- A steered wheel's carrier turns on this vertical pin. Heights are from the carrier's top.
- Below: a 25 mm bore in the carrier, 52 mm deep. On top of it lies a 12 mm steering arm with a 28.5 mm hole.
- Above: the axle's eye, from 22 to 84 mm. Each end has a 25 mm bush with a flange of 35 × 1.5 mm, bent out of its wall, which leaves 1.5 mm of room for a fillet at the inner edge.
- The eye rests on the pin through the lower flange. A V-ring for a 35 mm shaft, 6 mm high, seals against the eye's underside.
- An M12 lock nut on a 3 mm washer keeps the eye on, with slight end play.
- A magnet holder with a 5 mm stem sits in the top end.
- Bending at the eye's foot: 170 N m in a hard stop, 320 N m when the wheel hits a 30 mm step.
- Swings 35° one way and 22° the other, in humid air; 240 a year.

Bending at the eye's foot governs. 320 N m on a 25 mm pin is 320,000 / 1,534 = 209 MPa, and the step to the collar roughly doubles that. Ordinary 304 would yield. Stainless 420, quenched and tempered right through, yields at about 750 MPa and needs no plating on its running surface.

For the same reason there is no undercut at the collar. R1.5 fillets run into the collar from both sides, and the pin is turned, hardened and then ground into them.

The collar is 35 mm across, to match the bush flange and the V-ring, and 8.5 mm high, which fills the space between arm and flange. Below it, 62 mm of shank passes through the arm and presses 50 mm into the carrier with 0.04 mm of oversize. The journal ends 0.8 mm above the upper flange, so the nut clamps on its shoulder and the eye stays free. A 5 mm hole in the end takes the magnet holder.

The part in build123d (millimetres):

```python
"""Kingpin. The origin lies on the knuckle's top. It is pressed in until its collar meets the steering arm, which also draws it out again; the lower bush's flange stands on the collar."""

import math
from build123d import *

X, Y, Z = Vector(1, 0, 0), Vector(0, 1, 0), Vector(0, 0, 1)
PITCH = {3: 0.5, 4: 0.7, 5: 0.8, 6: 1, 8: 1.25, 10: 1.5, 12: 1.75, 16: 2}
DRILL_POINT = 118
LEAD_IN = 0.5
TYRE_D = 250
WHEEL_Z = TYRE_D / 2
KNUCKLE_TOP = 116
KINGPIN_D = 25
KINGPIN_IN = 50
KINGPIN_FILLET = 1.5
BUSH_FLANGE = 1.5
END_PLAY = 0.8
ARM_Z = WHEEL_Z + KNUCKLE_TOP
ARM_T = 12
KINGPIN_WAY = KINGPIN_D + 2 * KINGPIN_FILLET + 0.5
PIN_COLLAR = (35, 8.5)
MAGNET_CARRIER = (10, 8, 5)
EYE_Z = ARM_Z + ARM_T + PIN_COLLAR[1] + BUSH_FLANGE
EYE_H = 62
KINGPIN_TOP, STUD_L = EYE_Z + EYE_H + BUSH_FLANGE + END_PLAY, 20


def outline(corners):
    """A face through the corners (u, v) or (u, v, radius)."""
    points, turns, edges = [Vector(c[0], c[1]) for c in corners], [], []
    for k, (p, c) in enumerate(zip(points, corners)):
        a, b = (points[k - 1] - p).normalized(), (points[(k + 1) % len(points)] - p).normalized()
        r, half = c[2] if len(c) > 2 else 0, math.radians(a.get_angle(b)) / 2
        turns.append((p + a * (r / math.tan(half)), p + (a + b).normalized() * (r / math.sin(half) - r), p + b * (r / math.tan(half))) if r else (p,))
    for turn, following in zip(turns, turns[1:] + turns[:1]):
        if len(turn) == 3:
            edges.append(Edge.make_three_point_arc(*turn))
        if (following[0] - turn[-1]).length > 1e-6:
            edges.append(Edge.make_line(turn[-1], following[0]))
    face = Face(Wire(edges))
    return face if face.normal_at().Z > 0 else -face


def turned(corners):
    """Half the section of a round piece about z, through (diameter, z) or (diameter, z, chamfer)."""
    points, cut = [Vector(c[0] / 2, c[1]) for c in corners], []
    for k, (p, c) in enumerate(zip(points, corners)):
        cut += [p + (q - p).normalized() * c[2] for q in (points[k - 1], points[(k + 1) % len(points)])] if len(c) > 2 else [p]
    return Plane.XZ * outline([(p.X, p.Y) for p in cut])


def facing(at, z=Z, x=None):
    """The place at a point whose z axis runs along z."""
    return Location(Plane(origin=at, z_dir=z, x_dir=x or (Y if abs(Vector(z).normalized().X) > 0.9 else X)))


def blind(d, depth, drill, beyond, points, axis=Z):
    """Blind holes, plain, tapped or reamed, into the face that looks along axis; the drill runs on beyond them."""
    end = -depth - beyond
    step = [(d, -depth), (drill, -depth)] if d > drill else []
    cut = turned([(0, 0), (d, 0), *step, (drill, end), (0, end - drill / 2 / math.tan(math.radians(DRILL_POINT / 2)))])
    for p in points:
        revolve(facing(p, axis) * cut, Axis(p, axis), mode=Mode.SUBTRACT)


def stud_end(d, shoulder, way, length=STUD_L):
    """A threaded end beyond a shoulder, with its relief."""
    root = d - 1.5 * PITCH[d] - 0.1
    return [(round(root, 1), shoulder), (round(root, 1), shoulder + way * 3), (d, shoulder + way * 3), (d, shoulder + way * length, 1.2)]


top, (collar, high) = KINGPIN_TOP - ARM_Z, PIN_COLLAR
foot = [(0, -KINGPIN_IN), (KINGPIN_D + 0.04, -KINGPIN_IN, 1), (KINGPIN_D + 0.04, ARM_T), (collar, ARM_T, LEAD_IN)]
journal = [(collar, ARM_T + high, LEAD_IN), (KINGPIN_D - 0.04, ARM_T + high), (KINGPIN_D - 0.04, top, LEAD_IN)]
with BuildPart() as pin:
    revolve(turned([*foot, *journal, *stud_end(12, top, 1), (0, top + STUD_L)]))
    fillet([e for e in pin.edges().filter_by(GeomType.CIRCLE).filter_by_position(Axis.Z, ARM_T - 0.1, ARM_T + high + 0.1) if e.radius < KINGPIN_WAY / 2], KINGPIN_FILLET)
    blind(MAGNET_CARRIER[2], MAGNET_CARRIER[2] + 1, MAGNET_CARRIER[2], 0.5, [(0, 0, top + STUD_L)])

result = pin.part
```
